An arc screen stands on posts of 80 x 60 mm tube, 1,340 mm high overall, and each post needs a foot that is anchored to a concrete floor. The 60 mm side runs across the fence. A welding source on castors is pushed right up to the posts on the inner side, so nothing may stand out there; the outer side is free. Someone leaning on the top rail puts 250 N on each post, inward or outward. Floor anchors pass through 18 mm holes and need room for a socket spanner beside the post. With four posts to a machine, that makes 160 feet a year.

Leaning gives 250 N x 1.34 m = 335 N m at the floor. As the inner side must stay clear, the foot ends flush with the post there and reaches 160 mm beyond it outside: 220 x 80 mm in all.

Two anchors stand in line, 65 and 160 mm from the post's middle. The nearer one is 35 mm from the post's face, room for the spanner.

The weakest section runs through that first hole, where 62 mm of width is left. At 15 mm thickness the stress is 335,000 / (62 x 15² / 6) = 144 MPa, safe for S235. A 10 mm plate would see 324 MPa and yield.

The foot is laser-cut with its holes, welded to the post and painted with the frame.

The model, in OpenSCAD:

```openscad
// Fence foot.

$fn = 96;

anchor_d = 18;
fence_tube = [80, 60];
fence_foot_l = 220;
fence_foot_t = 15;
fence_anchors = [[0, 65], [0, 160]];
corner_r = 4;
eps = 0.01;

width = fence_tube[0];
depth = fence_tube[1];

module oblong(x0, x1, y0, y1, radius) {
    offset(r = radius)
        translate([x0 + radius, y0 + radius])
            square([x1 - x0 - 2 * radius, y1 - y0 - 2 * radius]);
}

module holes(points, d, z0, z1) {
    for (p = points)
        translate([p[0], p[1], z0 - eps])
            cylinder(d = d, h = z1 - z0 + 2 * eps);
}

difference() {
    linear_extrude(height = fence_foot_t)
        oblong(-width / 2, width / 2, -depth / 2, fence_foot_l - depth / 2, corner_r);
    holes(fence_anchors, anchor_d, 0, fence_foot_t);
}
```
